A drone's arm folds at a hinge that can't carry flight loads by itself. This part is pushed over the closed hinge by hand and makes it rigid. There are four on each aircraft, 400 a year.

Positions in mm along the arm, outward from the hinge:
- Inner half: 29 diameter, with a cone of 15° to the axis that widens inward from -17.5 to 31.4 diameter at -22. A 35 mm flange follows.
- Outer half: 29 diameter up to 15, then a male M28 x 1.5 thread from 18 to 27, then a 25.5 mm socket and a 22 mm tube.
- O-rings at -16 and 11.5 stand out to 29.7 diameter.
- Load: 45 N across the arm, 302 from the hinge.
- To free the hinge it must slide 39 outward and stay on the arm.
- Wet hands, no tools, no play when tight.

The bending at the hinge is 45 N x 0.302 m = 13.6 N m, and this tube carries it past the joint. With 33.5 mm outside and 29.06 bore, the stress is about 9 MPa. Aluminium 6061-T6 is plenty, and hard anodising resists wear from daily sliding.

The bore has only 0.06 mm of play on the 29 mm halves, but even that would let the arm rock. So the inner end is bored to the same 15 degree cone as its seat. Screwing the sleeve home pulls cone into cone and takes out the play.

The female thread is 9 mm long, six turns. Beyond them the sleeve slides freely over the 25.5 mm socket and remains on the arm. The rings are squeezed 0.3 mm a side, which seals the joint and adds drag against loosening.

Everything is concentric, so the lathe makes it all. A raised band of 35 mm near the outer end takes the knurl for wet hands.

CAD program (build123d, mm):

```python
"""Lock sleeve."""

from math import radians, tan
from build123d import *

LEAD_IN = 0.5
HINGE_D = 29
LOCK_D = 28
LOCK_FROM = 18
LOCK_TO = 27
SLEEVE_D = 35
SLEEVE_FROM = -21.2
SLEEVE_TO = LOCK_TO
SLEEVE_PLAY = 0.06
CONE_X, CONE_ANGLE = -17.5, 15  # the sleeve seats on this cone of the root, which takes out the play


def turned(profile, axis=Axis.Z, mode=Mode.ADD):
    """Revolves (diameter, station) points about z or x."""
    with BuildSketch(Plane.XZ, mode=Mode.PRIVATE) as half:
        Polygon(*[(d / 2, s) if axis == Axis.Z else (s, d / 2) for d, s in profile], align=None)
    revolve(half.sketch.faces(), axis, mode=mode)


def cone_d(x):
    return HINGE_D + 2 * (CONE_X - x) * tan(radians(CONE_ANGLE))


GRIP_FROM = 6  # the knurled band starts here
SLEEVE_PROFILE = [(SLEEVE_D - 2, SLEEVE_FROM), (SLEEVE_D - 1.5, SLEEVE_FROM + LEAD_IN), (SLEEVE_D - 1.5, GRIP_FROM - 1.5), (SLEEVE_D, GRIP_FROM),
                  (SLEEVE_D, SLEEVE_TO - 2), (SLEEVE_D - 4, SLEEVE_TO)]
SLEEVE_BORE = [(LOCK_D, SLEEVE_TO), (LOCK_D, LOCK_FROM), (HINGE_D + SLEEVE_PLAY, LOCK_FROM),
               (HINGE_D + SLEEVE_PLAY, CONE_X - SLEEVE_PLAY / 2 / tan(radians(CONE_ANGLE))), (cone_d(SLEEVE_FROM), SLEEVE_FROM)]

with BuildPart() as p:
    turned(SLEEVE_PROFILE + SLEEVE_BORE, Axis.X)

result = p.part
```
